The far end of a slide's ball screw runs in a bearing 26 mm in diameter and 8 wide, which must be free to shift as the screw warms by up to 0.2 mm; this part supports it and is slid over the screw's end after the screw is in. From the face toward the carriage and the screw's axis, the screw's 16 mm thread ends at x 3 and the bearing fills x 3 to 11; the bed lies at z −18 between 2 mm high shoulders at y −36 and 36.3, with M4 threads at x 11.5 and holes for 4 mm dowels, 14 long and 6 deep in the bed, at x 4, all at y ±30.5; two 14 mm bumpers on M3 screws sit at x 0, y ±14, z −10.5, and take about 2,000 N together on average; an end plate lies at x 16 with M4 screws at y ±17.5, z −6.5; a cover rests at z 27 on M3 screws at x 9, y ±16.5, its ribs starting at y 24. Needed: 1,000 a year, for indoor use.

The bearing goes in from the front, into a 26 mm H7 bore 14 mm deep. A 2 mm lip, open to 18 mm, closes the carriage side and stays 1 mm clear of the outer ring. The bore runs on 5 mm past the bearing, so it can shift forward as the screw warms.

Because the housing slides on along the screw, dowels already standing in the bed would block it. The dowel holes therefore go right through the 8 mm feet, with a cone on top, and the dowels are pressed in from above until flush. One hole is round and the other a slot across the slide, so their spacing isn't critical.

The body is 46 mm wide, which leaves 1 mm beside the cover's ribs, and 16 mm thick, to meet the end plate. That plate backs it up when the bumpers are struck. I mill it from 6061-T6, cutting the foot and the bore in one set-up so the bearing sits at the right height.

CAD program (FreeCAD, mm):

```python
"""Tail housing. The face toward the carriage is z = 0; the bearing goes in from the other.

The screw's axis is the z axis and y points up: the brief's x, y and z are z, x and y here.
"""

import math
import FreeCAD as App
import Part
from FreeCAD import Vector

LENGTH = 704
AXIS_Z = 37  # screw and motor above the floor
SEAT_Z = 19  # rails and housings stand here
LEAD_IN = 0.5
PITCH = {2: 0.4, 3: 0.5, 4: 0.7, 5: 0.8, 6: 1}
TAP_DRILL = {2: 1.6, 3: 2.5, 4: 3.3, 5: 4.2, 6: 5}
CLEAR = {2: 2.2, 3: 3.4, 4: 4.5, 5: 5.5}
RUN_ON = 2.5  # pitches of drilled hole under a blind thread
DOWEL_D, DOWEL_L = 4, 14  # ISO 2338
DOWEL_DEEP, DOWEL_FIT, DOWEL_SLOT = 6, 0.02, 5  # pressed into the base; a hole and a slot take them in each housing
DOWEL_ROOM = DOWEL_L - DOWEL_DEEP + 0.5
REAM_STOCK, REAM_RUN_ON, REAM_LEAD = 0.2, 0.6, 0.3
FRONT_PLATE_T = 7
PLATE_TOP = 67
END_SCREW_DEEP = 11
TAIL_SCREW_Y, TAIL_SCREW_Z = 17.5, 30.5
COVER_T = 3
COVER_SCREW_X, COVER_SCREW_Y, COVER_SCREW_DEEP = (16, 690), 16.5, 8
DROP = SEAT_Z - AXIS_Z
HOUSING_TOP = PLATE_TOP - COVER_T - AXIS_Z  # carries the cover
HOUSING_Y = 35
FOOT_T = 8
TAIL_T, TAIL_Y, TAIL_R, TAIL_BEARING_D = 16, 23, 3.5, 26
TAIL_X = LENGTH - FRONT_PLATE_T - TAIL_T
TAIL_LIP, TAIL_LIP_D = 2, 18  # closes the bore toward the carriage, 1 clear of the outer ring
TAIL_FOOT_Y, TAIL_PIN_X, TAIL_FOOT_X, TAIL_PIN_MOUTH = 30.5, 4, 11.5, 5.6  # its dowels go in from above
FRONT_BUMPER = (14, -10.5)
BUMPER_SCREW_DEEP = 6.5
SIDES = (-1, 1)


def profile(corners):
    """A face through corners (u, v)."""
    points = [Vector(u, v, 0) for u, v in corners]
    return Part.Face(Part.makePolygon(points + points[:1]))


def mirrored(half):
    """A whole section from its half, listed from the bottom up."""
    return [*half, *[(-u, v) for u, v in reversed(half)]]


def facing(shape, point, way):
    """The shape moved to point, with its z along way."""
    place = App.Placement(Vector(*point), App.Rotation(Vector(0, 0, 1), Vector(*way)))
    return shape.transformed(place.toMatrix())


def point_of(diameter):
    """Length of a 118 degree drill's point."""
    return diameter / 2 / math.tan(math.radians(59))


def turned(half):
    """A solid of revolution about z from its half section (r, z)."""
    points = [Vector(r, 0, z) for r, z in half]
    face = Part.Face(Part.makePolygon(points + points[:1]))
    return face.revolve(Vector(0, 0, 0), Vector(0, 0, 1), 360)


def tapped(thread, deep):
    """A blind tapped hole, down from z = 0, with the drilled hole under it."""
    r, core, end = thread / 2, TAP_DRILL[thread] / 2, deep + RUN_ON * PITCH[thread]
    return turned([(0, 0), (0, -end - point_of(2 * core)), (core, -end), (core, -deep), (r, -deep), (r, 0)])


def reamed(diameter, deep):
    """A reamed hole with a lead-in, down from z = 0; here right through the foot, and 4.02 wide so that the 4 mm dowel slides."""
    r, core, end, lead = diameter / 2, (round(diameter) - REAM_STOCK) / 2, deep + REAM_RUN_ON, REAM_LEAD
    return turned([(0, 0), (0, -end - point_of(2 * core)), (core, -end), (core, -deep), (r, -deep), (r, -lead), (r + lead, 0)])


def bored(diameter, deep):
    """A flat-bottomed bore with a lead-in, down from z = 0."""
    r = diameter / 2
    return turned([(0, 0), (0, -deep), (r, -deep), (r, -LEAD_IN), (r + LEAD_IN, 0)])


def dowel_slot():
    """The second dowel's slot along x, down from z = 0."""
    r = (DOWEL_D + DOWEL_FIT) / 2
    c = DOWEL_SLOT / 2 - r
    outline = Part.Wire([
        Part.LineSegment(Vector(-c, -r, 0), Vector(c, -r, 0)).toShape(),
        Part.Arc(Vector(c, -r, 0), Vector(c + r, 0, 0), Vector(c, r, 0)).toShape(),
        Part.LineSegment(Vector(c, r, 0), Vector(-c, r, 0)).toShape(),
        Part.Arc(Vector(-c, r, 0), Vector(-c - r, 0, 0), Vector(-c, -r, 0)).toShape(),
    ])
    return Part.Face(outline).extrude(Vector(0, 0, -DOWEL_ROOM))


TAIL_SCREWS = [(s * TAIL_SCREW_Y, TAIL_SCREW_Z) for s in SIDES]
FRONT_BUMPERS = [(s * FRONT_BUMPER[0], FRONT_BUMPER[1]) for s in SIDES]
TAIL_OUTLINE = mirrored([(HOUSING_Y, DROP), (HOUSING_Y, DROP + FOOT_T), (TAIL_Y, DROP + FOOT_T), (TAIL_Y, HOUSING_TOP)])

tail = profile(TAIL_OUTLINE).extrude(Vector(0, 0, TAIL_T))
upright = [
    e for e in tail.Edges
    if abs(abs(e.CenterOfMass.x) - TAIL_Y) < 1e-4 and abs(e.CenterOfMass.z - TAIL_T / 2) < 1e-4
]
tail = tail.makeFillet(TAIL_R, upright)

tail = tail.cut(Part.makeCylinder(TAIL_LIP_D / 2, TAIL_T))
lip = [
    e for e in tail.Edges
    if isinstance(e.Curve, Part.Circle) and abs(e.Curve.Radius - TAIL_LIP_D / 2) < 1e-4 and abs(e.CenterOfMass.z) < 1e-4
]
tail = tail.makeChamfer(LEAD_IN, lip)

# H7; the outer ring floats in it
tail = tail.cut(bored(TAIL_BEARING_D, TAIL_T - TAIL_LIP).translated(Vector(0, 0, TAIL_T)))
for y, z in TAIL_SCREWS:
    tail = tail.cut(tapped(4, END_SCREW_DEEP).translated(Vector(y, z - AXIS_Z, TAIL_T)))
for y, z in FRONT_BUMPERS:
    tail = tail.cut(facing(tapped(3, BUMPER_SCREW_DEEP), (y, z, 0), (0, 0, -1)))
for s in SIDES:
    place = (s * COVER_SCREW_Y, HOUSING_TOP, COVER_SCREW_X[1] - TAIL_X)
    tail = tail.cut(facing(tapped(3, COVER_SCREW_DEEP), place, (0, 1, 0)))
for s in SIDES:
    tail = tail.cut(Part.makeCylinder(CLEAR[4] / 2, FOOT_T, Vector(s * TAIL_FOOT_Y, DROP, TAIL_FOOT_X), Vector(0, 1, 0)))
tail = tail.cut(facing(reamed(DOWEL_D + DOWEL_FIT, DOWEL_ROOM), (-TAIL_FOOT_Y, DROP, TAIL_PIN_X), (0, -1, 0)))

# the slot, then the lead-in around its mouth
slot_at = Vector(TAIL_FOOT_Y, DROP, TAIL_PIN_X)
tail = tail.cut(facing(dowel_slot(), slot_at, (0, -1, 0)))
mouth = [e for e in tail.Edges if (e.CenterOfMass - slot_at).Length < DOWEL_SLOT / 2]
tail = tail.makeChamfer(REAM_LEAD, mouth)

for s in SIDES:  # lead-in from above
    cone = Part.makeCone(TAIL_PIN_MOUTH / 2, 0, TAIL_PIN_MOUTH / 2)
    tail = tail.cut(facing(cone, (s * TAIL_FOOT_Y, DROP + FOOT_T, TAIL_PIN_X), (0, -1, 0)))

result = tail
Part.show(result)
```
